A pump impeller floats along a fixed ceramic spindle, and at each end of its travel it needs a hard face to run against. One washer design must serve both ends.

The spindle is 5.9 mm in diameter. Each end has a flat 0.5 mm deep and 7 mm long. Measured from the spindle's end, the rear support covers the first 5.5 mm of the flat and the front support the first 5 mm. The washer sits between its support and the end of the flat, and must not turn. At the rear it works inside a 12 mm recess in the impeller.

The impeller's plastic bush has an end face 9.8 mm outside and 6 mm inside. It presses with about 10 N at 2,670 rpm, wetted by water or dilute cleaner at up to 75 °C. Yearly need: 40,000.

The face must stay flat and hard while plastic rubs on it in hot cleaner, so I choose alumina: pressed, fired and ground on both faces.

The rear end sets the thickness. The flat is 7 mm long and the support takes 5.5 mm, which leaves 1.5 mm. The same washer fits the 2 mm left at the front.

At 10 mm across, it covers the whole 9.8 mm bush face and clears the 12 mm recess by 1 mm all round. On that face's 47 mm², 10 N is only about 0.2 MPa.

The hole is a D, 6.1 mm across, with 0.1 mm of clearance round the spindle and at the flat. The flat stops it turning, so wear stays on the ground face instead of moving to the spindle. A plain D also presses cleanly, with no thin keys to chip.

The part in CadQuery (millimetres):

```python
"""Thrust washer."""

import math

import cadquery as cq

SPINDLE_D = 5.9
FLAT = 0.5
SOCKET_PLAY = 0.1
WASHER_D = 10
WASHER_T = 1.5


def d_shape(d, flat):
    """A circle with a flat underneath."""
    y = flat - d / 2
    x = math.sqrt((d / 2) ** 2 - y**2)
    return cq.Workplane("XY").moveTo(-x, y).threePointArc((0, d / 2), (x, y)).close()


washer = (
    cq.Workplane("XY")
    .circle(WASHER_D / 2)
    .extrude(WASHER_T)
    .cut(d_shape(SPINDLE_D + 2 * SOCKET_PLAY, FLAT).extrude(WASHER_T))
)

result = washer
```
